- Flywheel at the rear of a servo rotor: the rotor has 0.00071 kg m² without it and needs at least 0.00075. 4,000 a year.
- Datum: rear face of the last rotor core; distances run rearward.
- Core: two opposite studs, 5.8 mm wide and 2 mm high, 19.5 mm off the axis. Magnets end almost at the datum, between 26.5 and 30.2 mm off the axis; steel close to them would draw off their flux.
- Shaft seat: 25.035 to 25.048 mm, shrink fit, ending at 5 mm.
- Bearing hub of the end bell: starts at 6.4 mm, 42.6 mm across, growing to 43.6 mm at its root. The bell's floor is at 19.1 mm.
- The finished rotor enters through the stator's 62 mm bore, this end first.
- Brass balance weights, 5 mm across and 5 mm long, must fit in it.
- Up to 3500 rpm.

Diameter is capped by the stator's bore, so the mass has to go into length, and the only free length is round the bearing's hub. That makes the piece a cup: 61 mm outside, 18 mm long, with a 5 mm web on the shaft and a 45.5 mm recess that clears the hub by about 1 mm.

The rim behind the web gives ½ x π x 7850 x 0.013 x (0.0305⁴ - 0.02275⁴) = 0.000096 kg m². With the web the total is about 0.00013, which lifts the rotor to 0.00084.

Only a 49 mm boss touches the core. The rim stands back 2.5 mm, away from the magnets' ends. A 1 mm chamfer at the rear leads the rotor into the stator.

Free-cutting steel is turned with rim, recess and bore in one clamping, so that it starts nearly balanced. Two 6 mm holes take the studs and six of 5.1 mm take weights.

The model, in CadQuery:

```python
"""Inertia disc. The flywheel, a cup round the rear bearing's hub, which leads the rotor into the stator; z = 0 lies against the last core, and rearward is -z"""

import math
import cadquery as cq

LEAD_IN = 0.5
POLES = 8
CORE_BORE = 25
POCKET_R = 19.5
POCKET_D = 6
DISC_D, DISC_L, DISC_WEB, DISC_RECESS, DISC_LEAD_IN = 61, 18, 5, 45.5, 1
DISC_BOSS_D, DISC_RELIEF = 49, 2.5  # its rim stands back from the magnets' ends by three working gaps
WEIGHT_D = 5
WEIGHT_PLAY = 0.1


def polar(radius, angle):
    return radius * math.cos(math.radians(angle)), radius * math.sin(math.radians(angle))


POLE_ANGLES = [360 / POLES * k for k in range(POLES)]
STUD_ANGLES = (90, 270)


def ring(corners):
    """The solid that an outline of (radius, z) sweeps about z."""
    return cq.Workplane("XZ").polyline(corners).close().revolve(360, (0, 0), (0, 1))


bore, boss, rim, recess = CORE_BORE / 2, DISC_BOSS_D / 2, DISC_D / 2, DISC_RECESS / 2
disc = ring([(bore + LEAD_IN, 0), (boss, 0), (boss + LEAD_IN, -DISC_RELIEF), (rim - LEAD_IN, -DISC_RELIEF), (rim, -DISC_RELIEF - LEAD_IN), (rim, DISC_LEAD_IN - DISC_L),
             (rim - DISC_LEAD_IN, -DISC_L), (recess + LEAD_IN, -DISC_L), (recess, LEAD_IN - DISC_L), (recess, -DISC_WEB), (bore, -DISC_WEB), (bore, -LEAD_IN)])

# two holes for the last core's studs, and six for balance weights
disc = (
    disc.copyWorkplane(cq.Workplane("XY"))
    .pushPoints([polar(POCKET_R, angle) for angle in STUD_ANGLES])
    .hole(POCKET_D)
    .copyWorkplane(cq.Workplane("XY"))
    .pushPoints([polar(POCKET_R, angle) for angle in POLE_ANGLES if angle not in STUD_ANGLES])
    .hole(WEIGHT_D + WEIGHT_PLAY)
)

result = disc
```
